A toy drone's camera tilts by hand in a pocket under its nose. Design one half of the housing; the same part must serve both sides, split at the middle plane. Origin: tilt axis at that plane.

- Lens module: 8 mm square holder from 1.3 mm ahead to 3.6 mm behind the axis; 7 mm barrel to 7.6 mm ahead. A flex up to 6 mm wide leaves straight back.
- Pocket cheeks: 9.8 mm each side, with 3.2 mm wide bearing slots reaching 11.3 mm.
- A 3 x 1 mm O-ring each side must be squeezed to 0.8 mm against the cheek to hold the setting.
- Rear wall 7.8 mm behind, its top 3 mm below the axis: the stop at level.
- A bar 4 mm behind and 8.3 mm above the axis: the stop at 45° down.
- Finger force only; the halves stay closed for good.
- 120,000 a year.

One ABS moulding serves both sides because each half has a 1.3 mm pin above the lens and a 1.35 mm hole the same distance below it. Turned over, pin meets hole, and solvent cement closes the joint.

The back is round, 7 mm in radius about the axis, so it turns clear of the rear wall. The body ends 9 mm from the middle, which leaves exactly 0.8 mm to the cheek for the O-ring. A 3.1 mm trunnion carries on to 11.1 mm to turn in the slot. The slot ends at 11.3 mm, which leaves 0.2 mm each side; a trunnion as long as the slot would have no end play, and a moulding that came out slightly long would jam.

Inside the 1.1 mm wall, a rib bears on the lens holder's side with 0.05 mm of play. Half of a 7.1 mm opening takes the barrel, with a raised bezel round it, and a slot at the back passes the flex. Two lugs reach 8.7 mm behind the axis: the lower one lands on the wall at level, the upper one on the bar at 45°. The mould parts at the joint face.

The bezel starts 7.3 mm ahead of the axis, within the front wall. That face slopes and rounds back to 7.41 mm under the bezel's rim, so a start at 7.5 mm would leave a slit of up to 0.09 mm, too thin to mould. Behind the lens holder, ribs above and below the flex come forward to 3.65 mm behind the axis, which leaves it 0.05 mm; without them it could slide back about 0.5 mm before its corners met the round wall.

The model, in CadQuery:

```python
"""Camera half. Both halves are alike: each has a pin on one side of the lens and a hole on the other."""

import math
import cadquery as cq

WALL = 1.1
DRAFT = 1.0
CAMERA_R, CAMERA_FRONT, CAMERA_HALF, LENS_D, HOLDER = 7, -7.6, 9, 7, 8  # M7 lens barrel in a square holder
TRUNNION_D, CHEEK_X, CAMERA_PIN, TILT_LUG = 3.1, 9.8, (-3, 5.3), (8.7, 3)


def tan(angle):
    return math.tan(math.radians(angle))


def prism(xs, ys, z0, z1, draft=DRAFT):
    """A block over the spans xs and ys at z0 that narrows toward z1."""
    lean = abs(z1 - z0) * tan(draft)
    width, depth = abs(xs[1] - xs[0]), abs(ys[1] - ys[0])
    return (
        cq.Workplane("XY", origin=(sum(xs) / 2, sum(ys) / 2, z0))
        .rect(width, depth)
        .workplane(offset=z1 - z0)
        .rect(width - 2 * lean, depth - 2 * lean)
        .loft(ruled=True)
    )


def about(size, middle=0):
    return middle - size / 2, middle + size / 2


def camera_skin(inset=0.0):
    """Half of the camera's barrel, from its joint face at z = 0 outward; its nose points to -x."""
    rings = []
    for z, k in ((-1 if inset else 0, inset), (CAMERA_HALF - 2 - inset / 3, inset + 0.25),
                 (CAMERA_HALF - 0.6 - 0.8 * inset, inset + 0.8), (CAMERA_HALF - inset, inset / 2 + 2)):
        r, front, corner = CAMERA_R - k, CAMERA_FRONT + k, 3.4 - k
        outline = (
            cq.Workplane("XY", origin=(0, 0, z))
            .moveTo(0, r)
            .lineTo(front + corner, r)
            .tangentArcPoint((front, r - corner), relative=False)
            .lineTo(front, corner - r)
            .tangentArcPoint((front + corner, -r), relative=False)
            .lineTo(0, -r)
            .threePointArc((r, 0), (0, r))
            .close()
        )
        rings.append(outline.val())
    return cq.Workplane(obj=cq.Solid.makeLoft(rings, True))


hollow = camera_skin(WALL)
for side in (1, -1):
    hollow = hollow.cut(
        prism((CAMERA_PIN[0] - 1.7, CAMERA_PIN[0] + 1.6), (side * (LENS_D / 2), side * 8), CAMERA_HALF, 0, 0.6)
    )
    # keeps the lens holder from sliding back; draft brings it to 3.65 there
    hollow = hollow.cut(prism((3.6, CAMERA_R), about(0.8, side * 2.8), CAMERA_HALF, 0, 0.6))
hollow = hollow.cut(prism(about(1.1, 1), about(16), CAMERA_HALF, HOLDER / 2 + 0.05))  # bears on the lens holder's side

root = CAMERA_FRONT + 0.3  # the bezel's root lies within the sloping front wall
bezel = (
    cq.Workplane("XY")
    .polyline([(root, 0), (root, LENS_D / 2 + 1.2), (root - 0.9, LENS_D / 2 + 0.9), (root - 0.9, 0)])
    .close()
    .revolve(180, (0, 0, 0), (1, 0, 0))
)
lens = cq.Workplane("YZ", origin=(CAMERA_FRONT - 2, 0, 0)).circle(LENS_D / 2 + 0.05).extrude(9)
rear_opening = prism((CAMERA_R - 2.5, CAMERA_R + 1), about(1.4), -1, 3.2, 3)

part = camera_skin().union(bezel).cut(hollow).cut(lens).cut(rear_opening)

# lugs that end the tilt
for side in (1, -1):
    lug = cq.Workplane("XY", origin=(CAMERA_R - 1, side * (TILT_LUG[1] - 0.8), 0)).box(
        TILT_LUG[0] - CAMERA_R + 1, 1.6, 3, centered=(False, True, False)
    )
    part = part.union(lug)

# ends 0.2 short of its slot's end
trunnion = cq.Workplane("XY", origin=(0, 0, CAMERA_HALF)).circle(TRUNNION_D / 2).extrude(CHEEK_X + 1.3 - CAMERA_HALF)
pin = (
    cq.Workplane("XZ", origin=(*CAMERA_PIN, 0))
    .polyline([(0, 0), (0.65, 0), (0.65, -1.7), (0.45, -2), (0, -2)])
    .close()
    .revolve(360, (0, 0, 0), (0, 1, 0))
)
pin_hole = cq.Workplane("XY", origin=(CAMERA_PIN[0], -CAMERA_PIN[1], 0)).circle(1.35 / 2).extrude(2.8)

result = part.union(trunnion).union(pin).cut(pin_hole)
```
